Needed: 600 a year of the hull-side half of a toothed wheel, which drives or guides the rubber-padded track of a cleaning robot in sun, water and grit. From the joint plane with the outer half, the 14 mm pitch belt (H14M, 34 teeth round the wheel, 148.7 mm nominal outside diameter) reaches 55 mm toward the hull, and its guide rib is centred on the joint, 9.9 mm wide at its tip on a 64.5 mm radius, with 20 degree flanks. A metal hub bears on the web 10 mm from the joint with a 68 mm flange and a 47.85 mm spigot, six M5 screws on a 58 mm circle clamp both halves, two 5 mm dowels on a 61 mm circle align them, the belt pulls with up to 460 N, and the frame leaves 53 mm of width.

The teeth must line up with the other half and stay true outdoors without grease. UV-stabilised acetal does that and machines cleanly, and 600 a year doesn't call for a mould. The plain grade won't do, as it chalks and turns brittle in the sun.

The blank is turned from both sides to 148.4 mm, 0.3 under nominal. Acetal grows about 0.33 mm on this diameter for 20 K, before any water.

The half is 48 mm wide. Its teeth run right across, so a cutter enters from the open side. Tooth tips are rounded to 1.5 mm.

Toward the joint the rim drops by a 20 degree flank into half a groove, with its floor at 63.5 mm radius. That is 1 mm below the guide's tip, so the belt rests on its teeth.

A dish 126 mm wide and 38 deep takes the hub flange and leaves the 10 mm web that the hub needs. Under the tooth gaps 5 mm of rim remains. Six 20 mm holes lighten the web. The dowel holes are 4.97 mm, for a press fit.

The model, in build123d:

```python
"""Inner wheel half."""

from functools import cache
from math import cos, radians, sin, tan
from build123d import *

CLEAR = {3: 3.4, 4: 4.5, 5: 5.5, 6: 6.6, 8: 9}  # ISO 273 medium
WHEEL_TEETH = 34
TRACK_Y = 267
WHEEL_D = 148.4
WHEEL_Y = 219
GAP_D = 10
GAP_DEPTH = 6.2
GAP_TIP_R = 1.5
GUIDE_GROOVE = 12
GUIDE_R = 64.5
GUIDE_FLANK = 20
DISH_D = 126
DISH_IN = 38
WHEEL_HOLE_D, WHEEL_HOLE_CIRCLE = 20, 96
WHEEL_BORE = 48
HUB_CIRCLE = 58
DOWEL = (5, 16)
DOWEL_CIRCLE = 61


def ring_of(circle, count, start=0):
    """Points evenly spaced on a circle of that diameter."""
    return [(circle / 2 * cos(radians(start + 360 * k / count)), circle / 2 * sin(radians(start + 360 * k / count))) for k in range(count)]


def outline(points):
    """A sketch through (x, y) or (x, y, corner radius)."""
    if sum(a[0] * b[1] - a[1] * b[0] for a, b in zip(points, [*points[1:], points[0]])) < 0:
        points = points[::-1]
    with BuildSketch() as sketch:
        Polygon(*[p[:2] for p in points], align=None)
        for x, y, r in (p for p in points if len(p) == 3):
            fillet(sketch.vertices().sort_by_distance((x, y, 0))[0], r)
    return sketch.sketch


def pad(plane, sketch, t, mode=Mode.ADD):
    extrude(plane * sketch, amount=t, dir=plane.z_dir, mode=mode)


def holes(points, d, plane=Plane.XY, span=(-1, 8)):
    """Plain holes along the plane's normal."""
    with Locations(*[Location(plane) * Pos(x, y, sum(span) / 2) for x, y in points]):
        Cylinder(d / 2, span[1] - span[0], mode=Mode.SUBTRACT)


def spin(points, plane=Plane.XY, mode=Mode.ADD):
    """A half section of (radius, height) revolved about the plane's normal."""
    section = Plane(plane.origin, x_dir=plane.x_dir, z_dir=-plane.y_dir)
    revolve(section * outline(points), Axis(plane.origin, plane.z_dir), mode=mode)


def contour(steps, edge, sign=1):
    """The (radius, z) corners of (diameter, length) steps from z = 0; sign -1 for a bore. Proud corners are chamfered, those of grooves and low steps not."""
    size = [sign * d / 2 for d, _ in steps]
    groove = lambda k: 0 < k < len(size) - 1 and size[k] < min(size[k - 1], size[k + 1]) and steps[k][1] <= 12
    points, z = [], 0
    for k, (d, length) in enumerate(steps):
        for other, end, way in ((k - 1, z, 1), (k + 1, z + length, -1)):
            drop = size[k] - size[other] if 0 <= other < len(size) else 2 * edge
            c = min(edge, drop / 2, length / 3) if drop >= 0.5 and d and not groove(other) else 0
            if 0 < drop < 0.05:  # a bearing's seat rises from the shaft by a ramp
                points.append((d / 2, end + way))
            else:
                points += ([(d / 2 - sign * c, end), (d / 2, end + way * c)] if c else [(d / 2, end)])[::way]
        z += length
    return points


INNER_HALF = TRACK_Y - WHEEL_Y
INNER_WHEEL = dict(bore=[(DISH_D, DISH_IN), (WHEEL_BORE, INNER_HALF - DISH_IN)], edge=0.5)
DOWELS = ring_of(DOWEL_CIRCLE, 2)
DOWEL_HOLE = DOWEL[0] - 0.03
HUB_SCREWS = ring_of(HUB_CIRCLE, 6, 30)


def guide_flare(height):
    """By so much a flank of the guide or of its groove stands out at that height over the guide's tip."""
    return height * tan(radians(GUIDE_FLANK))


def wheel_rim(width):
    """The outside of a wheel's half, from its face on z = 0 to the joint in the floor of the guide's groove."""
    rim, floor = WHEEL_D / 2, GUIDE_R - 1
    flank = [(r, width - GUIDE_GROOVE / 2 - guide_flare(r - GUIDE_R)) for r in (rim, floor)]
    return [(rim - 1, 0), (rim, 1), *flank, (floor, width - 0.5), (floor - 0.5, width)]


@cache
def wheel_teeth():
    with BuildSketch() as teeth:
        Circle(WHEEL_D / 2)
        with PolarLocations(WHEEL_D / 2 - GAP_DEPTH + GAP_D / 2, WHEEL_TEETH):
            Circle(GAP_D / 2, mode=Mode.SUBTRACT)
        fillet(teeth.vertices(), GAP_TIP_R)
    return teeth.sketch


def wheel_half(width, plain, bore, edge):
    """What both halves share: rim, dish and bore, the tooth gaps from z = plain on, and the holes in the web."""
    with BuildSketch() as gaps:
        Circle(WHEEL_D / 2 + 1)
        add(wheel_teeth(), mode=Mode.SUBTRACT)
    spin(wheel_rim(width) + contour(bore, edge, -1)[::-1])
    pad(Plane.XY.offset(plain), gaps.sketch, width, Mode.SUBTRACT)
    holes(ring_of(WHEEL_HOLE_CIRCLE, 6), WHEEL_HOLE_D, span=(0, width))
    holes(HUB_SCREWS, CLEAR[5], span=(0, width))


@cache
def make_inner_wheel_half():
    """Toothed right across; two dowels set its teeth in line with the outer half's"""
    with BuildPart() as part:
        wheel_half(INNER_HALF, 0, **INNER_WHEEL)
        holes(DOWELS, DOWEL_HOLE, span=(0, INNER_HALF))
    return part.part


result = make_inner_wheel_half()
```
